The dust drawer at the rear of a round robot vacuum: at least 0.4 L, pulled out by hand.

- Datum: floor under the robot's centre; x rearward, z up, mm.
- Rails: |y| 90 to 92, top z 17. Bay walls: |y| 96.5. Roof: z 63.6.
- Skirt: radius 150, open to ±50.5°; the drawer fills it.
- Front: 3 thick gasket on a wall at x 54.3 (z 17) to 53.9 (z 63), pushing back with 9 N. Inlet 90 x 12 from z 23; outlet 76 x 5 from z 55.
- Filter tray: x 59 to 107, |y| up to 48, underside z 40; its spout meets the outlet.
- Lid: z 61 to 63, with a 1.5 seal; a strap each side hooks on at z 49, x 78 to 92.
- Sprung catch: x 137 to 146, |y| up to 9.
- Water tank below: hooks at |y| 66 to 82, z 20 to 23; magnets 10 x 2 at (108, ±64).
- 100,000 a year.

An open box with the lid as a separate part lets one core form the whole inside. I mould it in ABS with 3 mm walls.

It spans x = 56 to a radius of 149.8 mm, 192 mm wide, from the rails to z = 63. Inside, 144 cm² x 41 mm gives 0.59 L. Tray and pockets take about 0.13 L, so some 0.46 L is left for dust.

The box ends at the bay's walls, but the skirt's opening is wider. Two thin wings carry the round outside on to 50.2°.

The front wall leans with the draft, parallel to the bay's wall, and squeezes the gasket evenly by about 0.85 mm. A ledge 3 mm below the rim takes the lid's seal. Posts with a lead-in hold the tray clear of the floor, so dirt fills the room under it.

A groove 8 mm deep under the rear edge gives the fingers a hold to pull the bin out. Slides form the inlet, the tank's hook seats and the lugs for the lid's straps.

The part in CadQuery (millimetres):

```python
"""Bin."""

import math
import cadquery as cq

SKIN = 3
WALL = 2
DRAFT = 0.6
LEAN = math.tan(math.radians(DRAFT))
LEFT, RIGHT = -1, 1
SIDES = LEFT, RIGHT
BODY_R = 150
SKIRT_Z = 20
BIN_ANGLE = 50.5
INLET_Y, INLET_Z, OUTLET_Y, OUTLET_Z = 45, (23, 35), 38, (55, 60)
BIN_X, BIN_Y, BIN_R, BIN_Z = 56, 96, 149.8, (17, 63)
BIN_LID_Z = BIN_Z[1] - WALL
LEDGE_Z = BIN_LID_Z - 1
REBATE = 1.3
STRAP_X = (78, 92)
STRAP_Y = (94.35, 95.85)
LUG_Z = 49
GRIP = 134, 145.3, 28, 8  # a groove for the fingers under the bin: front, radius behind, half width and depth
CATCH_Z = (47, 62)
CATCH_TRAVEL = 3
CATCH_X = (136.9, 146.2)
CATCH_Y = 9
CATCH_PLAY = 0.25
TRAY_X = (BIN_X + SKIN, 107)
TRAY_Y = 48
TRAY_Z = 40
TRAY_WALL = 1.4
TANK_X = (56.5, 133)
TANK_HOOK_Y, TANK_HOOK_T, TANK_HOOK_X = (66, 82), 2.5, 62.7  # two hooks hang the tank in the bin's front, and magnets hold its back
MAGNETS = ((108, -64), (108, 64))
MAGNET_D = 10
MAGNET_T = 2


def polar(radius, angle):
    return radius * math.cos(math.radians(angle)), radius * math.sin(math.radians(angle))


def block(x0, x1, y0, y1, z0, z1, draft=DRAFT, plane="XY"):
    """A rectangle of the plane, extruded from z0 to z1; it narrows on the way by the draft."""
    return (
        cq.Workplane(plane)
        .workplane(offset=z0)
        .center((x0 + x1) / 2, (y0 + y1) / 2)
        .rect(abs(x1 - x0), abs(y1 - y0))
        .extrude(z1 - z0, taper=draft)
    )


def cone(radius, z0, z1, at=(0, 0)):
    """A drafted disc that has its radius at z0 and narrows toward z1."""
    height = abs(z1 - z0)
    way = cq.Vector(0, 0, math.copysign(1, z1 - z0))
    return cq.Workplane(obj=cq.Solid.makeCone(radius, radius - height * LEAN, height, cq.Vector(*at, z0), way))


def bin_block(inset, z0, z1):
    return cone(BIN_R - inset, z0, z1).intersect(block(BIN_X + inset, 200, inset - BIN_Y, BIN_Y - inset, z0, z1))


def bin_skin():
    return bin_block(0, BIN_Z[1], BIN_Z[0]).faces("<Z").edges("%CIRCLE").chamfer(SKIRT_Z - BIN_Z[0])


def wings():
    z0, z1 = BIN_Z[1], SKIRT_Z
    ring = cone(BIN_R, z0, z1).cut(cone(BIN_R - 2.4 + (z0 - z1) * LEAN, z1, z0))
    wedges = cq.Workplane()
    for s in SIDES:
        a, b = s * (BIN_ANGLE - 6.3) - 6, s * (BIN_ANGLE - 6.3) + 6
        wedges = wedges.union(
            cq.Workplane("XY", origin=(0, 0, z0))
            .polyline([polar(100, a), polar(200, a), polar(200, b), polar(100, b)])
            .close()
            .extrude(z1 - z0, taper=DRAFT)
        )
    return ring.intersect(wedges)


def catch_pocket(grow, z0, z1):
    half = CATCH_Y + CATCH_PLAY + grow
    return block(CATCH_X[0] - CATCH_PLAY - grow, BIN_R, -half, half, z0, z1)


def grip_block(grow, z0, z1):
    front, r, half, _ = GRIP
    x0, x1 = front - grow, 200
    plan = cq.Sketch().rect(x1 - x0, 2 * (half + grow)).vertices().fillet(3 + grow)
    rounded = cq.Workplane("XY", origin=((x0 + x1) / 2, 0, z0)).placeSketch(plan).extrude(z1 - z0, taper=DRAFT)
    return rounded.intersect(cone(r + grow, z0, z1))


def strap_seats():
    """In each side a recess for the lid's strap, round a lug on the +y side, and under it a scoop for a fingertip."""
    (x0, x1), y = STRAP_X, STRAP_Y[0] - 0.1
    seats = cq.Workplane()
    for s in SIDES:
        seats = seats.union(block(x0 - 1, x1 + 1, LUG_Z - 1.5, BIN_Z[1] + 1, s * y, s * (BIN_Y + 1), 0, "XZ"))
        seats = seats.union(block(x0 - 1.5, x1 + 1.5, s * (y - 2.7), s * (BIN_Y + 2), BIN_Z[0] - 1, LUG_Z - 1.5))
    lug = (
        cq.Workplane("YZ", origin=(x0 + 4, 0, 0))
        .polyline([(y, LUG_Z), (y + 0.9, LUG_Z), (y + 0.9, LUG_Z + 1), (y, LUG_Z + 4)])
        .close()
        .extrude(x1 - x0 - 8)
    )
    return seats.cut(lug)


def hook_seats():
    """Notches and pockets in the bin's front for the tank's hooks."""
    (y0, y1), floor = TANK_HOOK_Y, BIN_Z[0] + SKIN
    seats = cq.Workplane()
    for low, depth in ((BIN_Z[0] - 1, TANK_X[0] + TANK_HOOK_T), (floor, TANK_HOOK_X + 0.5)):
        for s in SIDES:
            seats = seats.union(
                block(s * (y0 - 0.5), s * (y1 + 0.5), low, floor + TANK_HOOK_T + 0.5, BIN_X - 1, depth, plane="YZ")
            )
    return seats


(low, high), floor, groove = BIN_Z, BIN_Z[0] + SKIN, BIN_Z[0] + GRIP[3]

room = bin_block(SKIN, high, floor).faces("<Z").edges("%CIRCLE").chamfer(1.6)

# seats and corners for the filter tray, with a lead-in
back, side = TRAY_X[1], TRAY_Y + 2.4
cradle = cq.Workplane()
for s in SIDES:
    cradle = (
        cradle.union(block(BIN_X, TRAY_X[0] + 7, s * (INLET_Y + 1.5), s * side, low, TRAY_Z))
        .union(block(back - 6, back - 4, s * (TRAY_Y - 5), s * side, low, TRAY_Z))
        .union(block(BIN_X, TRAY_X[0] + 7, s * TRAY_Y, s * side, low, TRAY_Z + 12))
        .union(block(back - 8, back + 2.4, s * TRAY_Y, s * side, low, TRAY_Z + 12))
        .union(block(back, back + 2.4, s * (TRAY_Y - 7), s * side, low, TRAY_Z + 12))
    )
cradle = cradle.cut(block(0, back + 1.2, -TRAY_Y - 1.2, TRAY_Y + 1.2, TRAY_Z + 12, TRAY_Z + 9, 20))

# the catch's pocket, and the walls behind groove, scoops and hooks
inside = (
    catch_pocket(3.7, low, BIN_LID_Z)
    .cut(catch_pocket(0, BIN_LID_Z, groove + SKIN))
    .union(grip_block(SKIN, low, groove + SKIN))
    .union(cone(3.4 / 2 + (groove + 17 - low) * LEAN, low, groove + 17, (sum(CATCH_X) / 2, 0)))
)
for s in SIDES:
    inside = inside.union(
        block(STRAP_X[0] - 3.4, STRAP_X[1] + 3.4, s * (STRAP_Y[0] - 4.8), s * BIN_Y, low, LUG_Z + 0.5)
    ).union(
        block(
            BIN_X, TANK_HOOK_X + 2.5, s * (TANK_HOOK_Y[0] - 2.5), s * (TANK_HOOK_Y[1] + 2.5),
            low, floor + TANK_HOOK_T + 2.5,
        )
    )
inside = inside.union(cradle)

rebate = bin_block(REBATE, high, LEDGE_Z).cut(catch_pocket(1.5 + (high - LEDGE_Z) * LEAN, LEDGE_Z, high))
inlet = block(-INLET_Y, INLET_Y, *INLET_Z, BIN_X - 1, BIN_X + SKIN + 1, 0, "YZ").edges("|X").fillet(2)
spout = OUTLET_Y + TRAY_WALL + 0.25
magnets = (
    cq.Workplane("XY", origin=(0, 0, low))
    .pushPoints(MAGNETS)
    .circle((MAGNET_D + 0.1) / 2)
    .extrude(MAGNET_T)
)

piece = (
    bin_skin()
    .union(wings())
    .cut(room.cut(inside))
    .cut(rebate)
    .cut(block(CATCH_X[1], BODY_R + 2, -6.4, 6.4, high, CATCH_Z[1] - 3 - CATCH_TRAVEL))
    .cut(inlet)
    .cut(block(BIN_X - 1, TRAY_X[0] + 3, -spout, spout, high, OUTLET_Z[0] - TRAY_WALL - 0.1))
    .cut(grip_block(0, low, groove))
    .cut(strap_seats())
    .cut(hook_seats())
    .cut(magnets)
)

result = piece
```
